Between a vacuum robot's lift-out dust bin and its fan there is a gap that must be airtight whenever the bin is in. Your part closes it. It is fixed to the fan's hood, and the bin comes down in front of it and is pushed back at the end of its travel.

Centre everything on the hood's inlet.
- Hood: a flat face with an inlet of 92 × 32 mm, corner radius 3. The face is 108 mm wide, and reaches 22.5 mm above the inlet's centre and 25.5 mm below it.
- Bin: its wall runs parallel to that face, 2.8 mm away. It holds a filter of 100 × 38 mm, whose rim of 103 × 41 mm lies slightly sunk, 2.8 mm from the hood at the bottom and 3.5 at the top.

About 12 litres of air pass each second, from the bin through its filter into the hood. 3,000 robots a year.

The gap isn't even, since the filter's rim lies 2.8 to 3.5 mm from the hood. Foam 4 mm thick is squeezed by 1.2 mm at the tightest place and still by 0.5 mm at the widest. It also yields easily as the bin arrives.

The opening is 100 × 38 mm, the filter's own size, so no foam covers the pleats. The outside is 108 × 45 mm. The frame is thus 4 mm wide at the sides and 3.5 mm at top and bottom, and bears on the filter's rim and on the bin's wall round it. Air can then pass neither between bin and hood nor round the filter.

The hood's inlet is smaller than the opening, so the whole frame has solid backing for its adhesive. Rounded corners, 7 mm outside and 3 mm inside, keep the width even. The piece is cut from sheet on a steel-rule die.

The part in build123d (millimetres):

```python
"""Filter gasket."""

from build123d import *

WALL = 2.5
DRAFT = 1  # degrees
SIDES = (1, -1)
FRAME_Z = 122
INLET = (32, -8, 10)
BIN_HALF = 74
BIN_Y = (-16, 112)
FILTER_HALF = 50
FILTER_Z = (131, 169)
TAIL_PORT = (36, 30)
FAN_CASE_HALF, FAN_CASE_Z = 40, 101
BOX = (280, 170)
BOX_RIBS = (16, 48, 80, 112)
MOTOR_FILTER = 90
FILTER_RIBS = 70
POT = 150
EXHAUST = (100, 50)
NOZZLE = (66, 36)
NOZZLE_RIM = 6


def rect(x0, x1, y0, y1, r=0):
    with BuildSketch() as s:
        with Locations(((x0 + x1) / 2, (y0 + y1) / 2)):
            if r:
                RectangleRounded(abs(x1 - x0), abs(y1 - y0), r)
            else:
                Rectangle(abs(x1 - x0), abs(y1 - y0))
    return s.sketch


def rects(width, height, *places, r=0):
    return Sketch([rect(x - width / 2, x + width / 2, y - height / 2, y + height / 2, r).face() for x, y in places or [(0, 0)]])


def prism(sketch, start, end, axis="Z", draft=DRAFT, rounded=0):
    """A sketch drawn along an axis from start to end, narrowing by the draft; rounded is the radius at that end's edges.
    The sketch's sizes are those of the two other axes, in the order x, y, z."""
    plane, way = {"X": (Plane.YZ, 1), "Y": (Plane.XZ, -1), "Z": (Plane.XY, 1)}[axis]
    root, run = plane.offset(start * way), plane.z_dir * (end - start) * way
    solids = [Solid.extrude(root * face, run) for face in sketch.faces()]
    if draft:
        flanks = lambda s: [f for f in s.faces() if abs(f.normal_at().dot(plane.z_dir)) < 0.5]
        solids = [s.draft(flanks(s), Plane(root.origin, z_dir=run), draft) for s in solids]
    if rounded:
        solids = [s.fillet(rounded, s.edges().group_by(Axis(root.origin, run))[-1]) for s in solids]
    return Compound(solids)


def pad(*how, **more):
    add(prism(*how, **more).solids())


def pocket(*how, **more):
    add(prism(*how, **more).solids(), mode=Mode.SUBTRACT)


def block(*how, **more):
    """A pad without draft."""
    pad(*how, draft=0, **more)


def pierce(*how, **more):
    """A pocket without draft."""
    pocket(*how, draft=0, **more)


FOAM = {
    "inlet_gasket": ((2 * INLET[0] + 8, INLET[2] - INLET[1] + 8), (2 * INLET[0], INLET[2] - INLET[1]), 7, 4),
    "filter_gasket": ((2 * FILTER_HALF + 8, 45), (2 * FILTER_HALF, FILTER_Z[1] - FILTER_Z[0]), 7, 4),
    "port_gasket": ((62, 39.5), (55, 32.5), 5, 3.5),
    "bin_seal": ((2 * BIN_HALF + 1.4, BIN_Y[1] - BIN_Y[0] + 1.4), (2 * BIN_HALF - 5.4, BIN_Y[1] - BIN_Y[0] - 5.4), 10.7, 3),
    "tail_gasket": ((TAIL_PORT[0] + 7, TAIL_PORT[1] + 7), TAIL_PORT, 7.5, 3.5),
    "muffler": ((2 * FAN_CASE_HALF - 0.7, FRAME_Z - FAN_CASE_Z - WALL), None, 1, 4),
    "nozzle_gasket": ((NOZZLE[0] + 2 * NOZZLE_RIM, NOZZLE[1] + 2 * NOZZLE_RIM), NOZZLE, 8, 8),
    "lid_gasket": ((BOX[0] + 6, BOX[1] + 6), (BOX[0] - 10, BOX[1] - 10), 19, 8),
    "pot_gasket": ((POT + 3, POT + 3), [(68, 68, 30, 0)], 19.5, 8),
    "motor_filter": ((MOTOR_FILTER, MOTOR_FILTER), [(3, FILTER_RIBS, 1, side * BOX_RIBS[0]) for side in SIDES], 5, 6),
    "exhaust_foam": ((EXHAUST[0] + 10, EXHAUST[1] + 10), None, 4, 10),
}


def foam_openings(name):
    size, opening, r, _ = FOAM[name]
    return [(*opening, max(r - (size[0] - opening[0]) / 2, 1), 0)] if isinstance(opening, tuple) else opening or []


name = "filter_gasket"

size, _, r, thickness = FOAM[name]
with BuildPart() as p:
    block(rects(*size, r=r), 0, thickness)
    for width, height, corner, x in foam_openings(name):
        pierce(rects(width, height, (x, 0), r=corner), 0, thickness)

result = p.part
```
